Closing an 80 mm air cylinder at 7 bar is this cover's first job; it also centres the tool changer on the robot, whose flange has an 80 mm recess 8 mm deep. Heights are from the changer's mating face: the aluminium body has a 104 mm recess with its floor at 50.5 mm and its robot face at 54 mm, which alone must meet the flange; the bore at the floor is 81.2 mm wide; the piston has to be stopped at 49 mm, with air still able to spread over it; and a 25 mm spring, pushing with up to 195 N, ends at 55 mm. At the bench the spring still pushes with 95 N while the cover is taken off, and it must not jump. One per changer, 1,200 a year.

Everything here is concentric, so the cover is turned from 7075 on both sides, with groove and screw holes milled, then hard anodised.

The plate is 3.4 mm thick and lies 0.1 mm below the robot face, so the body meets the flange. The pilot is 79.96 mm and stands 5 mm above that face. Below, a 40 mm boss reaches down to 49 mm and stops the piston, while air spreads round it in a 1.5 mm gap. A 26 mm pocket 6 mm deep seats the spring and leaves 4 mm of metal above.

An O-ring of 1.5 mm cord lies in a groove in the underside, just outside the bore. Inside that groove's 86.5 mm rim, 7 bar pushes with 4.1 kN. Six countersunk M4 on a 93 mm circle take about 0.7 kN each. Two opposite holes get longer screws, which still hold when the spring has gone slack.

The part in CadQuery (millimetres):

```python
"""Cylinder cover."""

import cadquery as cq

MASTER_H = 54
EDGE = 0.5  # lead-ins and broken edges
LEAD = 1  # lead-in of pilots, press fits and threads
CLEAR_M4 = 4.5
MOUNT_ANGLE = 30
PILOT_D = 80
PILOT_H = 5
STROKE = 20.5
FIT = 0.04
COVER_PLAY = 0.1
PISTON_TOP = 28.5
SPRING_POCKET_D = 26
SPRING_HEAD = 55
COVER_D, COVER_T, COVER_SINK, COVER_STOP_D = 104, 3.4, 0.1, 40
COVER_SCREW_R, COVER_SCREW_COUNT, COVER_CSK_D = 46.5, 6, 9
COVER_RING, COVER_GROOVE = (83, 1.5), (1.15, 2)
COVER_SEAT = MASTER_H - COVER_SINK - COVER_T
COVER_RING_R = sum(COVER_RING) / 2


def make_cover():
    """Closes the cylinder, seats the spring, stops the piston and is the pilot of the robot face."""
    rim, pilot, stop, top = (COVER_D - COVER_PLAY) / 2, (PILOT_D - FIT) / 2, PISTON_TOP + STROKE, MASTER_H + PILOT_H
    cover = (
        cq.Workplane("XZ")
        .polyline([
            (0, stop), (COVER_STOP_D / 2, stop), (COVER_STOP_D / 2, COVER_SEAT), (rim - EDGE, COVER_SEAT), (rim, COVER_SEAT + EDGE),
            (rim, COVER_SEAT + COVER_T), (pilot, COVER_SEAT + COVER_T), (pilot, top - LEAD), (pilot - LEAD, top), (0, top),
        ])
        .close()
        .revolve(360, (0, 0, 0), (0, 1, 0))
    )
    pocket = (
        cq.Workplane("XY", origin=(0, 0, stop))
        .circle(SPRING_POCKET_D / 2)
        .extrude(SPRING_HEAD - stop)
    )
    cover = cover.cut(pocket).faces("<Z").edges(cq.selectors.RadiusNthSelector(0)).chamfer(EDGE)
    groove = (
        cq.Workplane("XY", origin=(0, 0, COVER_SEAT))
        .circle(COVER_RING_R + COVER_GROOVE[1] / 2)
        .circle(COVER_RING_R - COVER_GROOVE[1] / 2)
        .extrude(COVER_GROOVE[0])
    )
    return (
        cover.cut(groove)
        .copyWorkplane(cq.Workplane("XY", origin=(0, 0, COVER_SEAT + COVER_T)))
        .polarArray(COVER_SCREW_R, MOUNT_ANGLE, 360, COVER_SCREW_COUNT)
        .cskHole(CLEAR_M4, COVER_CSK_D, 90)
    )


result = make_cover()
```
